We need the cross plate that ties together the two long frame webs of a warehouse carrier, between its battery and a drive unit. Measure from the carrier's middle line and the top of the base plate. The webs' inner faces stand 232 mm to each side and are 160 mm high here. The base plate is 8 mm thick and can be slotted to suit. Webs and base plate are weldable structural steel. Lengthwise there are 19 mm between the battery and a chain guide that runs across the carrier. The deck comes down to 233 mm above the base plate. The drive unit hangs from the webs' top edges and, driving sideways, pushes them over with up to 2.9 kN. Let this plate take all of it. Dry indoor use; 600 a year.

The webs want to fold sideways, so I fill the gap between them with a flat plate, 464 mm wide and as high as the webs. It is laser-cut from 6 mm S355 and welded along both ends and the foot. Two tabs, 40 mm wide and 120 mm to each side of the middle, drop into slots in the base plate and place it without a jig. They are 6 mm deep and so stay 2 mm short of the underside.

Two slots of 150 x 84 mm take out about 1 kg of 3.5. They leave 38 mm bands above and below and a 90 mm upright in the middle. That upright takes most of the 2.9 kN. Bent over half the slot's height it sees 2,600 N x 42 mm / 8,100 mm³ = 13 MPa, so the openings cost nothing that matters.

The model, in FreeCAD:

```python
"""Bulkhead, drawn flat: X runs across the carrier from its middle line, Y is the height over the ground.
The top of the base plate, from which the brief measures, is Y = 40 (FLOOR)."""

import FreeCAD as App
import Part
from FreeCAD import Vector

BASE_Z = 32
BASE_T = 8
WEB_T = 6
FLOOR = BASE_Z + BASE_T
INNER_Y = 232
WEB_TOP = 200
TAB_L = 40
TAB_H = 6
BULKHEAD_TABS = (-120, 120)


def tabs(places):
    return [Part.makeBox(TAB_L, TAB_H, WEB_T, Vector(x - TAB_L / 2, FLOOR - TAB_H, 0)) for x in places]


def slot(x, y, length, width):
    r = width / 2
    h = length / 2 - r
    a = Vector(x - h, y - r, 0)
    b = Vector(x + h, y - r, 0)
    c = Vector(x + h, y + r, 0)
    d = Vector(x - h, y + r, 0)
    wire = Part.Wire([
        Part.LineSegment(a, b).toShape(),
        Part.Arc(b, Vector(x + h + r, y, 0), c).toShape(),
        Part.LineSegment(c, d).toShape(),
        Part.Arc(d, Vector(x - h - r, y, 0), a).toShape(),
    ])
    return Part.Face(wire).extrude(Vector(0, 0, WEB_T))


bulkhead = Part.makeBox(2 * INNER_Y, WEB_TOP - FLOOR, WEB_T, Vector(-INNER_Y, FLOOR, 0))
bulkhead = bulkhead.multiFuse(tabs(BULKHEAD_TABS)).removeSplitter()
for y in BULKHEAD_TABS:
    bulkhead = bulkhead.cut(slot(y, (FLOOR + WEB_TOP) / 2, 150, 84))

result = bulkhead
Part.show(result)
```
